Black side panel beside a patrol robot's right drive wheel, 100 a year; it comes off for tyre work.

Datum: a point 188 mm above ground, 12 mm below the axle's centre; angles from the top, rearward positive.

- Steel hoop behind it, radius 440 to 491, with M5 threads on radius 484 at −67, −36, −5 and 26°.
- Hood edges, 504 mm in outer radius, lie 5 mm inboard of the hoop's outer face; a foam seal needs a 2 mm gap there.
- Signal lamps at the rim from 31 to 87°, with one 11 mm socket at 59.25° on radius 485.
- A wheel cover, 470 mm across, centred 19 mm above the datum, on six bosses with 10 mm spigots, at ±25, ±36 and ±111° on radius 216 about its own centre.
- Loudspeaker 108 mm behind and 358 above; 20 mm sensor 252 ahead and 234 above.
- Head lamp from 444 ahead, 20 to 94 above.
- Skirt 113 mm below, rising to 60 between 445 and 505 behind. Sun heats it by 45 K.

A shallow panel a metre long, at 100 a year, calls for vacuum forming: one form, then a router. ABS 4 mm thick is stiff enough with its turned-in rim and takes paint.

The rim has a radius of 502 mm and ends 2 mm off the hoods, for the seal. Two stretches of it are sunk by 8 mm, so that screws and lamps lie on a step whose back rests on the hoop.

Between the outer screws, 700 mm apart, ABS grows 700 × 0.00009 × 45 = 2.8 mm. The screw holes are therefore 8 mm round M5.

The router also cuts:

- the wheel opening, radius 196 mm, mostly hidden by the cover, with six 10.2 mm holes round it for the bosses;
- seven slanted slots, 6 mm wide, for the loudspeaker;
- the sensor's 20 mm hole in a 1 mm dimple, the lamp socket's hole, a head-lamp notch and the rear corner;
- a 1 mm deep style line.

The model, in build123d:

```python
"""Right panel.

The left panel is built first, with x to the rear, and then mirrored, so that x of the result points forward.
y is up from the ground and z outward from the robot's middle; the brief's datum lies at x = 0, y = 188.
"""

import math
from functools import cache
from build123d import *

SIDES = (-1, 1)  # left, right
UP = (0, 0, 1)
DOWN = (0, 0, -1)
FRONT = (-1, 0, 0)
LEFT = (0, -1, 0)
ON_BASE = (Align.CENTER, Align.CENTER, Align.MIN)
BOND = 0.1
SEAL_GAP = 2
WALL = 4
SKIRT_Z, ARCH_Z, ARCH_R, HOOD_Y = 75, 188, 602, 345
TAIL_Z = 128
TAIL_RAMP_X = (445, 505)
DECK_Z = 770
PANEL_HOLE = 8
PROBE_HOLE = 20
PANEL_Y, BAND_Y, FACE_Y = HOOD_Y + SEAL_GAP, 354, 362
PANEL = [(502, PANEL_Y), (496, BAND_Y), (475, BAND_Y), (467, FACE_Y)]
BANDS = ((-75, 27), (31, 88))  # the rim is sunk between these angles, for the screws and under the beacon
PANEL_SCREW_R, PANEL_SCREW_ANGLES = 484, (-67, -36, -5, 26)
ARCH_BEVEL, COVER_SEAT = (262, 244), 359
WHEEL_ARCH_R, ARCH_FOOT = 196, [(262, SKIRT_Z), (228, 110)]
GRILLE_AT, GRILLE_D, GRILLE_SLOT, GRILLE_PITCH, GRILLE_SLANT = (108, 546), 102, 6, 14, -52
STYLE_LINE, STYLE_W, STYLE_DEEP = [(-436, 209), (452, 322)], 3, 1
SIDE_PROBE_AT, DIMPLE = (-252, 422), (62, 28)
COVER_Z = 207
COVER_Y = 384
COVER_SCREW_R, COVER_SCREW_ANGLES = 216, (-111, -36, -25, 25, 36, 111)
BOSS_SPIGOT = 10
BEACON_FROM, BEACON_STEP = 31.5, 18.5  # one blue lens and two red ones
BEACON_STRIP_R, BEACON_LEAD_ANGLE = 485, BEACON_FROM + 1.5 * BEACON_STEP
BEACON_HOLE = 11.5
LAMP_Z = 245
LAMP_H = 74
LAMP_PLAN = [(-444, 365), (-490, 365), (-552, 303)]  # x, half width


def polar(r, angle):
    return r * math.cos(math.radians(angle)), r * math.sin(math.radians(angle))


def on_arch(r, angle, centre=ARCH_Z):
    """x and y of a point, from its radius and its angle from the top."""
    z, x = polar(r, angle)
    return x, centre + z


def facing(at, way):
    return Location(Plane(at, z_dir=way))


def outline(points, plane=Plane.XY):
    """A sketch through (u, v) or (u, v, corner radius)."""
    with BuildSketch(plane, mode=Mode.PRIVATE) as sketch:
        with BuildLine():
            Polyline([p[:2] for p in points], close=True)
        make_face()
        for u, v, radius in (p for p in points if len(p) == 3):
            fillet(sketch.vertices().sort_by_distance((u, v, 0))[0], radius)
    return sketch.sketch


def rod(at, way, d, length, mode=Mode.ADD):
    with Locations(facing(at, way)):
        Cylinder(d / 2, length, align=ON_BASE, mode=mode)


def bore(at, way, d, length):
    rod(at, way, d, length, Mode.SUBTRACT)


def slab(xs, ys, zs, mode=Mode.ADD):
    with Locations((sum(xs) / 2, sum(ys) / 2, sum(zs) / 2)):
        Box(abs(xs[1] - xs[0]), abs(ys[1] - ys[0]), abs(zs[1] - zs[0]), mode=mode)


def tail_corner(inset=0):
    """What the rising skirt takes off a side panel or hoop."""
    x0, x1 = (x - inset for x in TAIL_RAMP_X)
    run, rise = (x1 - x0) / 3, (TAIL_Z - SKIRT_Z) / 3
    return outline([(x0 - run, SKIRT_Z - rise, 4), (x1 + run, SKIRT_Z - rise, 4), (x1 + run, TAIL_Z + rise, 4)])


def dish(steps, centre, inset, corner):
    """A stepped round dish; its rim runs on 12 past the first step, where it is trimmed."""
    (r0, y0), (r1, y1) = steps[:2]
    foot = (r0 + (r0 - r1) * 12 / (y1 - y0), y0 - 12)
    with BuildPart() as solid:
        with BuildSketch(Plane((0, centre, 0), x_dir=LEFT, z_dir=FRONT)):
            add(outline([(-20, foot[1]), foot, *[(r, y, corner) for r, y in steps[1:]], (-20, steps[-1][1])]))
            if inset:
                offset(amount=-inset, kind=Kind.INTERSECTION)
            Rectangle(ARCH_R, ARCH_R, align=Align.MIN, mode=Mode.INTERSECT)
        revolve(axis=Axis((0, centre, 0), UP))
    return solid.part


def band_room(first, last, inset):
    """What is sunk out of the rim between two angles; its ends slope at 45 degrees."""
    half = (last - first) / 2
    with BuildPart() as room:
        for y in (PANEL_Y - inset, COVER_Y):
            apex = (BAND_Y - y - inset * math.sqrt(2)) / math.sin(math.radians(half))
            with BuildSketch(Plane((0, ARCH_Z, y), x_dir=(*polar(1, 90 - first - half), 0), z_dir=UP)):
                with Locations((apex, 0)):
                    Polygon((0, 0), polar(2 * ARCH_R, -half), polar(2 * ARCH_R, half), align=None)
        loft(ruled=True)
        add(dish([(ARCH_R + 7, PANEL_Y), (ARCH_R, BAND_Y), *PANEL[2:]], ARCH_Z, inset, 8), mode=Mode.SUBTRACT)
    return room.part


def panel_form(inset):
    (r0, y0), (r1, y1) = PANEL[:2]
    wide, narrow = ARCH_BEVEL
    with BuildPart() as form:
        add(dish([PANEL[0], (r0 + (r1 - r0) * (FACE_Y - y0) / (y1 - y0), FACE_Y)], ARCH_Z, inset, 8))
        for first, last in BANDS:
            add(band_room(first, last, inset), mode=Mode.SUBTRACT)
        fillet(form.edges().filter_by(GeomType.CIRCLE).filter_by_position(Axis.Z, y1 - inset - BOND, y1 - inset + BOND).group_by(SortBy.RADIUS)[-1], 8 - inset)
        with Locations((0, COVER_Z, COVER_SEAT - inset)):
            Cone(narrow, 2 * wide - narrow, 2 * (FACE_Y - COVER_SEAT), align=ON_BASE, rotation=(0, 0, -90), mode=Mode.SUBTRACT)
    return form.part


def panel_openings():
    """The wheel arch, the head lamp's notch and the rear corner."""
    (x0, z0), (x1, z1) = ARCH_FOOT
    with BuildSketch(mode=Mode.PRIVATE) as openings:
        with Locations((0, COVER_Z)):
            Circle(WHEEL_ARCH_R)
        add(outline([(x0 + 12, z0 - 12), (x1, z1, 10), (-x1, z1, 10), (-x0 - 12, z0 - 12)]))
        with Locations((LAMP_PLAN[0][0] + 1 - 40, LAMP_Z)):
            RectangleRounded(80, LAMP_H + 2, 4)
        add(tail_corner())
    return openings.sketch


def grille_slots():
    """The ends of each slot's centre line."""
    along, across, middle = Vector(*polar(1, GRILLE_SLANT)), Vector(*polar(GRILLE_PITCH, GRILLE_SLANT + 90)), Vector(*GRILLE_AT)
    halves = {k: math.sqrt(((GRILLE_D - GRILLE_SLOT) / 2) ** 2 - (k * GRILLE_PITCH) ** 2) for k in range(-3, 4)}
    return [[tuple(middle + across * k + along * s * half)[:2] for s in SIDES] for k, half in halves.items()]


PANEL_SCREWS = [on_arch(PANEL_SCREW_R, a) for a in PANEL_SCREW_ANGLES]
COVER_SCREWS = [on_arch(COVER_SCREW_R, a, COVER_Z) for a in COVER_SCREW_ANGLES]
PANEL_HOLES = ([(at, PANEL_HOLE, BAND_Y) for at in PANEL_SCREWS] + [(on_arch(BEACON_STRIP_R, BEACON_LEAD_ANGLE), BEACON_HOLE, BAND_Y)]
               + [(at, BOSS_SPIGOT + 2 * BOND, COVER_SEAT) for at in COVER_SCREWS])


@cache
def make_left_panel():
    with BuildPart() as panel:
        add(panel_form(0))
        add(panel_form(WALL), mode=Mode.SUBTRACT)
        slab((-ARCH_R, ARCH_R), (SKIRT_Z, DECK_Z), (PANEL_Y, COVER_Y), Mode.INTERSECT)
        extrude(panel_openings(), COVER_Y, dir=UP, mode=Mode.SUBTRACT)
        with BuildSketch(Plane.XY.offset(FACE_Y)):
            for a, b in grille_slots():
                SlotCenterPoint((Vector(a) + Vector(b)) / 2, b, GRILLE_SLOT)
            with Locations(SIDE_PROBE_AT):
                Circle(PROBE_HOLE / 2)
        extrude(amount=-WALL, mode=Mode.SUBTRACT)
        with BuildSketch(Plane.XY.offset(FACE_Y)):
            SlotCenterPoint((Vector(STYLE_LINE[0]) + Vector(STYLE_LINE[1])) / 2, STYLE_LINE[1], STYLE_W)
            with Locations(SIDE_PROBE_AT):
                SlotOverall(*DIMPLE)
        extrude(amount=-STYLE_DEEP, mode=Mode.SUBTRACT)
        for at, d, y in PANEL_HOLES:
            bore((*at, y), DOWN, d, WALL)
    return panel.part


part = make_left_panel()
plane = Plane.YZ

with BuildPart() as other:
    add(part)
    mirror(about=plane, mode=Mode.REPLACE)

result = other.part
```
